Three small gears in each wheel hub of a delivery robot turn on fixed pins, which stand out of the aluminium motor housing. From the housing's face as datum, each pin has a 7 mm bore through 12 mm of metal. Its gear is 11 mm wide, must start 1 mm off the face, and carries two ball bearings of 8 mm bore and 5 mm width, one at each end. A cover lies 20 mm from the face. At peak torque the teeth push the pin sideways with about 770 N at the gear's middle, in grease. 960 a year are needed.

The load acts 6.5 mm from the housing, so the pin is worst stressed where it leaves the bore: 770 x 6.5 / 34.3 = 146 MPa in a 7 mm shank. I use 42CrMo4, because the three gears never share the load quite evenly.

The shank is 7.04 mm and is pressed 10 mm into the housing. A collar 10 mm across and 1 mm thick stops it there. The same collar holds the inner bearing ring off the face, so the gear doesn't rub.

The journal is 8 mm for the bearings. A clip groove with a 6 mm floor starts exactly 11 mm from the collar, at the end of the outer bearing, and the pin ends 2.5 mm past the gear, well short of the cover.

Every feature is round, so at this number the pin comes complete off the lathe from bar.

CAD program (OpenSCAD, mm):

```openscad
// Planet pin. z = 0 is the collar's outer face, where the gear starts; the housing's face is at z = -1, and z points to the cover.

$fn = 96;

LEAD_IN = 0.4;
B688 = [8, 10.6, 16, 5];
CARRIER_S = 95.5;
GEAR_S = 96.5;
GEAR_W = 11;
PLANET_PIN_D = 7;
PLANET_PIN_L = 10;
PLANET_CLIP = [6, 12, 0.7];

shank = PLANET_PIN_D + 0.04;
face = CARRIER_S - GEAR_S;
end = GEAR_W + 2.5;
collar = 10;

module ring(bore, outside, length, start = 0) {
    translate([bore / 2, start])
        square([(outside - bore) / 2, length]);
}

rotate_extrude()
    difference() {
        polygon([
            [0, face - PLANET_PIN_L],
            [shank / 2 - LEAD_IN, face - PLANET_PIN_L],
            [shank / 2, face - PLANET_PIN_L + LEAD_IN],
            [shank / 2, face],
            [collar / 2 - LEAD_IN, face],
            [collar / 2, face + LEAD_IN],
            [collar / 2, -LEAD_IN],
            [collar / 2 - LEAD_IN, 0],
            [B688[0] / 2, 0],
            [B688[0] / 2, end - LEAD_IN],
            [B688[0] / 2 - LEAD_IN, end],
            [0, end]
        ]);
        ring(PLANET_CLIP[0], collar, PLANET_CLIP[2] + 0.05, start = GEAR_W);
    }
```
